- Job: main body of a strain wave gearhead, joining output bearing, fixed tooth ring and both end bodies. Keep it light.
- Datum: front face, z = 0, z toward the motor; angles from horizontal.
- Front: flange with eight M5 screws on a 53.5 circle from 22.5°; 2 mm dowel on a 49 circle at 45°. Steel bearing ring Ø40 runs from z = -2.5, where it centres the flange, to z = 15; its inner edge is Ø33.5.
- Tooth ring Ø55.98 seats at z = 48.5 and runs to z = 55, where it centres the rear body: eight M3 on a 50 circle from 0°, dowel on 51 at 22.5°.
- Rear body at z = 53: six M3 on a 65 circle from 0°, dowel at 11°.
- A flexing cup, Ø43.9 at most, turns inside from z = 23.5.
- Four machine screws M5, on a 70 circle from 45°, need 30 mm free behind z = 0.
- Loads: 30 N m; 1,268 N across the shaft, 23.75 ahead of z = 0; 870 N along it.
- Case up to 60 °C; grease inside, splash outside. Stay inside an 85 mm square. 500 a year.

Mass and several coaxial seats point to 6061-T6, turned from bar, then milled and anodised. Bearing and ring seats are finished in one chucking.

- The bearing bore is 39.975. At 60 °C aluminium outgrows the steel ring by 0.018 mm, so about 0.007 mm of grip remains at nominal size; retaining compound backs it up. A 2 mm abutment with a 35 mm bore backs the outer ring only.
- Inside, a 54 mm relief clears the cup. Four R7 flutes, 32 long, admit the machine's screws and key; the wall there is 1 mm.
- A 5 mm web ahead of the ring seat is threaded right through for the M3 screws. Its 45 mm throat clears the cup by 0.55 mm.
- The rear band is 73 mm across, to hold the screws on the 65 circle.
- Ten curved slots take off 13.7 cm³, or 37 g.
- Corner grooves 1.2 wide and 0.8 deep at both joints hold 1 mm O-rings.

The model, in CadQuery:

```python
"""Housing."""

from math import cos, radians, sin, tan
import cadquery as cq

# a pattern of holes is a circle, a count and a first angle
# pockets are a radius, a width, a depth and spans; a span is a first angle and a sweep
EDGE, FINE_EDGE = 0.3, 0.15  # broken edges; the finer one at seams and on thin rims
LEAD_IN = 0.5  # how far a dowel's drilled hole runs on past its reamed seat, or past the web
SEAT_R = 0.25  # turned inside corners, at the ring seat and in the O-rings' grooves
PRESS = 0.01  # interference of a 3 mm dowel, which this part does not use
BORE_PRESS = 0.025  # interference of the output bearing's N7 seat in the aluminium; it grips to 70 C, and retaining compound holds the ring beyond
DRILL_POINT = 140
THREADS = {3: (0.5, 2.5), 4: (0.7, 3.3), 5: (0.8, 4.2), 8: (1.25, 6.8)}  # size: pitch, tap drill
DOWEL_D = 2
DOWEL_SEAT = 4.5
PIN_D = 3
REAMED = {DOWEL_D: DOWEL_D, PIN_D: PIN_D - PRESS}  # size: seat; the small dowel is m6 in H7, and the stouter one's seat is reamed under size
REAMING = 0.2  # a dowel's hole is drilled so much smaller and runs on under the reamed seat; the step stops the dowel
GLAND_WIDTH = 1.2
GLAND_DEPTH = 0.8
MOUNT_HOLES = (70, 4, 45)
FLANGE_SCREW = 5
FLANGE_TAP_DEPTH = 9.5
FLANGE_SCREWS = (53.5, 8, 22.5)
FLANGE_DOWEL = (49, 1, 45)
BARREL_D, BARREL_L, SHOULDER_R = 60, 38, 1
FLUTE_R, FLUTE_L = 7, 32  # about the mounting holes, for their screws and key
BAND_D = 73
FRONT_BAND_L = 15
HOUSING_L = BARREL_L + FRONT_BAND_L
ABUTMENT_D, ABUTMENT_T = 35, 2  # bears on the output bearing's outer ring
RELIEF_D, WIDE_RELIEF_D, WIDE_RELIEF_L = 54, 57, 10.5  # room round the cup, wider behind the flutes
THROAT_D, WEB_T = 45, 5  # the web that carries the circular spline
HOUSING_SCREW = 3
HOUSING_TAP_DEPTH = 7
HOUSING_SCREW_CIRCLE = 65
HOUSING_SCREWS = (HOUSING_SCREW_CIRCLE, 6, 0)
HOUSING_DOWEL = (HOUSING_SCREW_CIRCLE, 1, 11)  # 1.5 d clear of the rear body's screw counterbores and of the pocket
BARREL_POCKETS = (25.5, 6, 15.5, [(90 * k - 6, 12) for k in range(4)])
BAND_SPANS = [(21, 28)] + [(60 * k + 11, 38) for k in range(1, 6)]  # the short one leaves room for a dowel
FRONT_BAND_POCKETS = (HOUSING_SCREW_CIRCLE / 2, 5, 13.5, BAND_SPANS)
OUTPUT_BEARING_D, OUTPUT_BEARING_W = 40, 17.5  # 3203 C2; the journal alone takes up its play, and the seat adds preload
BEARING_IN_FLANGE = 2.5  # the outer ring stands out of the housing and centres the flange
RING_D = 56
RING_IN_HOUSING = 4.5
RING_SCREW = 3
RING_SCREWS = (50, 8, 0)
RING_DOWEL = (THROAT_D + 3 * DOWEL_D, 1, 22.5)  # 1.5 d from the housing's throat
BEARING_SEAT_L = OUTPUT_BEARING_W - BEARING_IN_FLANGE  # from the housing's front
RING_SEAT = HOUSING_L - RING_IN_HOUSING


def polar(radius, angle):
    return radius * cos(radians(angle)), radius * sin(radians(angle))


def circle_of(pattern):
    """The centres of a pattern of holes."""
    circle, count, first = pattern
    return [polar(circle / 2, first + 360 * k / count) for k in range(count)]


def on_back(pattern, z, tool):
    return (
        cq.Workplane("XY", origin=(0, 0, z))
        .pushPoints(circle_of(pattern))
        .eachpoint(lambda loc: tool.val().moved(loc), True)
    )


def on_front(pattern, tool, z=0):
    return on_back(pattern, z, tool.rotate((0, 0, 0), (1, 0, 0), 180))


def half_section(*corners):
    """Half of a turned section. A corner is (diameter, z), or (diameter, z, "chamfer" or "fillet", size)."""
    points = [(d / 2, z) for d, z, *_ in corners]
    section = cq.Sketch().polygon(points + points[:1])
    for d, z, finish, size in sorted((corner for corner in corners if len(corner) == 4), key=lambda corner: corner[3]):
        section.reset().vertices(cq.selectors.NearestToPointSelector((d / 2, z, 0)))
        section = section.chamfer(size) if finish == "chamfer" else section.fillet(size)
    return section.reset()


def turned(section):
    return cq.Workplane("XZ").placeSketch(section).revolve(360, (0, 0, 0), (0, 1, 0))


def point_length(d):
    return d / 2 / tan(radians(DRILL_POINT / 2))


def drilled(d, depth):
    """A blind hole down from z = 0, with its lead-in and the drill's point."""
    return turned(half_section((0, 0), (d + 2 * EDGE, 0), (d, -EDGE), (d, -depth), (0, -depth - point_length(d))))


def dowel_seat(d, drill_depth=DOWEL_SEAT + LEAD_IN):
    seat = REAMED[d]
    return turned(
        half_section((0, 0), (d + 2 * EDGE, 0), (seat, -EDGE), (seat, -DOWEL_SEAT), (0, -DOWEL_SEAT))
    ).union(drilled(d - REAMING, drill_depth))


def tap_drill_depth(size, depth):
    return depth + 2 * THREADS[size][0]


def tapped(size, depth):
    """A blind thread down from z = 0, and the tap drill's hole beyond it."""
    core, floor = THREADS[size][1], tap_drill_depth(size, depth)
    return turned(half_section((0, 0), (size, 0), (size, -depth), (core, -depth), (core, -floor), (0, -floor - point_length(core))))


def pockets(pattern, z, way):
    """Curved lightening pockets, from the face at z up (1) or down (-1)."""
    radius, width, depth, spans = pattern
    inner, outer = radius - width / 2, radius + width / 2
    room = cq.Workplane("XY", origin=(0, 0, z))
    for first, sweep in spans:
        middle, last = first + sweep / 2, first + sweep
        room = (
            room.moveTo(*polar(inner, first))
            .threePointArc(polar(inner, middle), polar(inner, last))
            .tangentArcPoint(polar(outer, last), relative=False)
            .threePointArc(polar(outer, middle), polar(outer, first))
            .tangentArcPoint(polar(inner, first), relative=False)
            .close()
        )
    return room.extrude(way * depth)


def housing_section():
    bearing_d, relief = OUTPUT_BEARING_D - BORE_PRESS, BEARING_SEAT_L + ABUTMENT_T
    front_gland, seam_gland = OUTPUT_BEARING_D + 2 * GLAND_WIDTH, RING_D + 2 * GLAND_WIDTH
    return half_section(
        (front_gland, 0), (BARREL_D, 0, "chamfer", FINE_EDGE), (BARREL_D, BARREL_L, "fillet", SHOULDER_R),
        (BAND_D, BARREL_L, "chamfer", EDGE), (BAND_D, HOUSING_L, "chamfer", FINE_EDGE),
        (seam_gland, HOUSING_L), (seam_gland, HOUSING_L - GLAND_DEPTH, "fillet", SEAT_R),
        (RING_D, HOUSING_L - GLAND_DEPTH, "chamfer", EDGE), (RING_D, RING_SEAT, "fillet", SEAT_R),
        (THROAT_D, RING_SEAT, "chamfer", EDGE), (THROAT_D, relief), (ABUTMENT_D, relief), (ABUTMENT_D, BEARING_SEAT_L),
        (bearing_d, BEARING_SEAT_L), (bearing_d, GLAND_DEPTH, "chamfer", EDGE), (front_gland, GLAND_DEPTH, "fillet", SEAT_R))


relief = BEARING_SEAT_L + ABUTMENT_T
web = RING_SEAT - WEB_T
housing = (
    turned(housing_section())
    .cut(cq.Workplane("XY", origin=(0, 0, relief)).circle(RELIEF_D / 2).extrude(web - relief))
    .cut(cq.Workplane("XY", origin=(0, 0, web)).circle(WIDE_RELIEF_D / 2).extrude(-WIDE_RELIEF_L))
    .cut(cq.Workplane("XY").pushPoints(circle_of(MOUNT_HOLES)).circle(FLUTE_R).extrude(FLUTE_L))
    .cut(pockets(BARREL_POCKETS, 0, 1))
    .cut(pockets(FRONT_BAND_POCKETS, HOUSING_L, -1))
    .cut(on_front(FLANGE_SCREWS, tapped(FLANGE_SCREW, FLANGE_TAP_DEPTH)))
    .cut(on_back(HOUSING_SCREWS, HOUSING_L, tapped(HOUSING_SCREW, HOUSING_TAP_DEPTH)))
    .cut(on_front(FLANGE_DOWEL, dowel_seat(DOWEL_D)))
    .cut(on_back(HOUSING_DOWEL, HOUSING_L, dowel_seat(DOWEL_D)))
    .cut(
        cq.Workplane("XY", origin=(0, 0, RING_SEAT))
        .pushPoints(circle_of(RING_SCREWS))
        .circle(RING_SCREW / 2)
        .extrude(-WEB_T)
    )
    .cut(on_back(RING_DOWEL, RING_SEAT, dowel_seat(DOWEL_D, WEB_T + LEAD_IN)))
)

result = housing
```
